- Backbone and visible figure of a 180 mm toy robot that walks on two cranked legs.
- Datum: crank axis and centreline; the plate's front face lies 11.2 mm behind the axis.
- Gear motor clamp, in front: 30 mm wide, heights 7.3 to 22.3; 2.3 mm screws from behind at ±12.5, heights 12.3 and 17.3; 1.8 mm dowels at ±12.5, height 20.8.
- Brackets, in front: outer corners at ±30; M2 bolts at ±19.3, heights 61 and 66.
- Battery holder, behind, 0.5 N: 2.3 mm tapping screws, 8 mm long, pass its 1 mm floor and bite here at ±11, height 35.5.
- Sound board: a 2.5 × 0.9 mm cable tie passes twice through the plate at ±7.2, height 106.
- Eyes: 20 mm across, at ±30, height 128.
- Crank discs, 36.5 mm across, turn outside ±17.5.
- Legs swing between ±39.1 and ±45.6; their tops rise to height 116.
- Room: top below 150, width within ±55.
- Indoor use by children; 50,000 a year.

Everything fastens to the front or back of one plane, so a flat sheet is enough. I use 2.5 mm plywood: light, easy to screw into, and laser cut with outline and holes in one pass.

The outline follows the neighbours. The lower tongue is 30 mm wide, as wide as the clamp, and leaves 2.5 mm to each disc. The torso widens to 60 mm, to the brackets' corners, but only from height 23, above the discs' tops at 18.25. A 30 mm neck carries the tie holes. The head is 90 × 26 mm, which leaves 5 mm beside each eye and 3 mm above and below. Its ends reach over the legs, whose tops pass in front of its lower edge, 2.8 mm away at the nearest.

Hole sizes follow their jobs: 2.5 mm where screws and bolts pass, 1.8 mm where the holder's screws cut their thread, 2.0 mm for the dowels and 3.8 mm for two turns of the tie. The holder's screws have only 2.5 mm of wood, ample for 0.5 N but easily overtightened. The brief's 8 mm is too long for them: past 1 mm of floor and 2.5 mm of wood, 4.5 mm of each pointed screw would stand out beside the motor, where a child's finger can reach it. So I ask the holder's designer for blunt-ended 2.3 mm tapping screws 5 mm long instead. They stand out by 1.5 mm, still bite through the full thickness of the wood, and take the same 1.8 mm holes.

The model, in CadQuery:

```python
"""Body plate, lying flat: x runs across from the centreline, y up from the crank axis; z = 0 is the back face, 13.7 mm behind that axis, and z = 2.5 the front."""

import math
import cadquery as cq

PITCH = 5  # of the screw holes for clamp and brackets
PLY = 2.5
PILOT_HOLE = 1.8
CLEAR_HOLE = 2.5
HEAD_W, HEAD_FROM, HEAD_TO, HEAD_R = 90, 115, 141, 3
NECK_W, NECK_R = 30, 5
NOTCH_R = 0.25  # root of the notch under the head
TORSO_W, TORSO_FROM, TORSO_TO, TORSO_R = 60, 23, 90, 10
TONGUE_W, TONGUE_FROM, TONGUE_R = 30, 5, 3  # lower end
TIE_Y, TIE_Z, TIE_HOLE = 7.2, 106, 3.8
BRACKET_HOLE_1 = 5.7  # from the outer corner
BRACKET_Z = 63.5
CLAMP_Z = 14.8
CLAMP_SCREW_Y = 2.5 * PITCH
DOWEL_HOLE = 2
DOWEL_AT = 6
HOLDER_Z = 35.5
HOLDER_SCREW_Y = 11
BRACKET_SCREWS = [(s * (TORSO_W / 2 - BRACKET_HOLE_1 - PITCH), BRACKET_Z + k * PITCH / 2) for s in (-1, 1) for k in (-1, 1)]
CLAMP_SCREWS = [(s * CLAMP_SCREW_Y, CLAMP_Z + k * PITCH / 2) for s in (-1, 1) for k in (-1, 1)]
CLAMP_DOWELS = [(s * CLAMP_SCREW_Y, CLAMP_Z + DOWEL_AT) for s in (-1, 1)]
HOLDER_SCREWS = [(s * HOLDER_SCREW_Y, HOLDER_Z) for s in (-1, 1)]


def rounded_plate(width, low, high, radius):
    return cq.Workplane("XY").center(0, (low + high) / 2).rect(width, high - low).extrude(PLY).edges("|Z").fillet(radius)


notch_y = NECK_W / 2 - NECK_R + math.sqrt((NECK_R + NOTCH_R) ** 2 - (NECK_R - NOTCH_R) ** 2)

# where the neck's rounded corner runs into the notch root
corner_x, corner_y = NECK_W / 2 - NECK_R, HEAD_FROM - NECK_R
share = NECK_R / (NECK_R + NOTCH_R)
notch_start = (corner_x + share * (notch_y - corner_x), corner_y + share * (NECK_R - NOTCH_R))

neck = (
    cq.Workplane("XY")
    .moveTo(0, TORSO_TO - TORSO_R)
    .lineTo(NECK_W / 2, TORSO_TO - TORSO_R)
    .lineTo(NECK_W / 2, corner_y)
    .tangentArcPoint(notch_start, relative=False)
    .tangentArcPoint((notch_y, HEAD_FROM), relative=False)
    .lineTo(0, HEAD_FROM)
    .mirrorY()
    .extrude(PLY)
)

plate = (
    rounded_plate(TORSO_W, TORSO_FROM, TORSO_TO, TORSO_R)
    .union(rounded_plate(TONGUE_W, TONGUE_FROM, TORSO_FROM + TORSO_R, TONGUE_R))
    .union(neck)
    .union(rounded_plate(HEAD_W, HEAD_FROM, HEAD_TO, HEAD_R))
)

for places, diameter in (
    ([(TIE_Y, TIE_Z), (-TIE_Y, TIE_Z)], TIE_HOLE),
    (CLAMP_SCREWS + BRACKET_SCREWS, CLEAR_HOLE),
    (CLAMP_DOWELS, DOWEL_HOLE),
    (HOLDER_SCREWS, PILOT_HOLE),
):
    plate = plate.faces(">Z").workplane(origin=(0, 0, 0)).pushPoints(places).hole(diameter)

result = plate
```
